- Houses the drive that tilts two underwater cameras; 12 a year.
- Datum: shaft axis at mid-width; x aft, y up, z to port.
- Port bearing 17 × 26 × 5, inner face at z = 31; lip seal 17 × 28 × 7, outer face at z = 45. A lid closes the starboard side and holds the other bearing, which must be in line. Gasket 1.2 mm when squeezed, lid's inner face at z = −31.
- Inside: a gear motor 84 mm across on the shaft, and a board 64 × 90 mm centred at x = 8, y = 108.
- Shelf above, at y = 192: M6 screws at x = −25 and 35, z = −14 and 28.
- Aft: connector and hose union, both M12 × 1.5.
- Camera plates turn at z = ±46.
- Load: 1,270 N aft at the shaft.
- Oil inside, at most 1 bar above the sea.

The oil balances the sea, so this can be a simple aluminium case with one open side. Pocket and bearing seat are milled in one set-up, which keeps the seat square to the lid's face.

The lower part is round, with 46 mm of inside radius about the 42 mm gear. The upper part rises as a box for the board. Walls are 15 mm thick: they take the M12 ports and the lid's seven M4 screws.

Two dowels, 107.5 mm apart, fix the lid. Their holes are reamed with the lid screwed on and a mandrel through both bearing seats, because separately made holes would not keep the seats in line.

The push at the shaft gives 1,270 × 0.192 = 244 N m at the shelf. The front pair of M6 screws then sees about 2.6 kN, so the roof is 24 mm thick and the threads 16 mm deep. A bleed port level with the room's ceiling lets the last air out. Hard anodising protects the outside.

The model, in CadQuery:

```python
"""Tilt housing."""

import math
import cadquery as cq

PITCH = {3: 0.5, 4: 0.7, 5: 0.8, 6: 1, 8: 1.25, 10: 1.5, 12: 1.75, 20: 2.5}
LEAD = 0.5
PORT_D = 12
NIPPLE_D = 5
GASKET_GAP = 1.2
DOWEL_PRESS = 0.03
BEARINGS = {"6001": (12, 28, 8), "6202": (15, 35, 11), "6803": (17, 26, 5), "6005": (25, 47, 12)}
CASE_CORNER = 12
TILT_R, TILT_H, TILT_BROW, TILT_W = 61, 192, (70, 45), 90
TILT_WALL = 15
TILT_ROOF = 24
TILT_FLOOR = 14
TILT_IN = TILT_W / 2 - TILT_FLOOR
TILT_LID_SCREWS = [(53.5, 0), (53.5, 90), (50, 180), (-35, 180), (-53.5, 70), (-53.5, 0), (0, -53.5)]
TILT_DOWELS, TILT_PORT_Y = [(53.5, 45), (-53.5, 35)], (130, 95)
TILT_FIX = [(x, z) for x in (-25, 35) for z in (-14, 28)]
TILT_SEAL = (17, 28, 7)


def outline(discs, z):
    """Wire of the taut line round (x, y, radius) discs, anticlockwise, at height z."""
    lines = []
    for (ax, ay, ra), (bx, by, rb) in zip(discs, discs[1:] + discs[:1]):
        dx, dy = bx - ax, by - ay
        normal = math.atan2(dy, dx) - math.acos((ra - rb) / math.hypot(dx, dy))
        c, s = math.cos(normal), math.sin(normal)
        lines.append(((ax + ra * c, ay + ra * s), (bx + rb * c, by + rb * s)))
    wire = cq.Workplane("XY", origin=(0, 0, z)).moveTo(*lines[0][0])
    for (_, end), (after, _) in zip(lines, lines[1:] + lines[:1]):
        wire = wire.lineTo(*end).tangentArcPoint(after, relative=False)
    return wire.close()


def bore(points, d, depth):
    """Plain holes from each point, along the normal of the workplane."""
    return points.circle(d / 2).extrude(depth, combine=False)


def tapped(points, d, depth, drilled=None):
    """Tapped holes from each point, with their core holes running on."""
    pitch = PITCH[d]
    core = bore(points, d - pitch, drilled or depth + math.ceil(2 * pitch))
    return bore(points, d, depth).union(core)


def tilt_outside(z):
    return outline([(0, 0, TILT_R), (TILT_R - 4, TILT_H - 4, 4), (4 - TILT_BROW[1], TILT_H - 4, 4), (30 - TILT_R, TILT_BROW[0], 30)], z)


def tilt_room(z):
    inner, top = TILT_R - TILT_WALL, TILT_H - TILT_ROOF - CASE_CORNER
    return outline([(0, 0, inner), (inner - CASE_CORNER, top, CASE_CORNER), (TILT_WALL + CASE_CORNER - TILT_BROW[1] - 4, top, CASE_CORNER),
                    (30 - TILT_R, TILT_BROW[0], 30 - TILT_WALL)], z)


def shaft_seat():
    """Bearing seat inside, lip seal outside."""
    _, seat, width = BEARINGS["6803"]
    inner, outer = TILT_IN, TILT_W / 2
    stop, seal = inner + width, outer - TILT_SEAL[2]
    corners = [(0, inner), (seat + 2 * LEAD, inner), (seat, inner + LEAD), (seat, stop), (23, stop), (23, seal), (TILT_SEAL[1], seal),
               (TILT_SEAL[1], outer - LEAD), (TILT_SEAL[1] + 2 * LEAD, outer), (0, outer)]
    return cq.Workplane("XZ").polyline([(d / 2, z) for d, z in corners]).close().revolve(360, (0, 0), (0, 1))


TILT_RIM = GASKET_GAP - TILT_IN

# workplanes on the outside faces, looking into the housing
rim = cq.Workplane("XY", origin=(0, 0, TILT_RIM))
roof = cq.Workplane("XZ", origin=(0, TILT_H, 0))
side = cq.Workplane("ZY", origin=(TILT_R, 0, 0))

result = (
    tilt_outside(TILT_RIM).extrude(TILT_W / 2 - TILT_RIM)
    .cut(tilt_room(TILT_RIM).extrude(TILT_IN - TILT_RIM))
    .cut(shaft_seat())
    .cut(tapped(rim.pushPoints(TILT_LID_SCREWS), 4, 12))
    .cut(bore(rim.pushPoints(TILT_DOWELS), 4 - DOWEL_PRESS, 10))
    .cut(tapped(roof.pushPoints(TILT_FIX), 6, 16))
    .cut(bore(side.pushPoints([(0, y) for y in TILT_PORT_Y]), PORT_D, TILT_WALL))
    .cut(tapped(side.pushPoints([(0, TILT_H - TILT_ROOF - 2.5)]), NIPPLE_D, 8, drilled=TILT_WALL + CASE_CORNER))
)
```
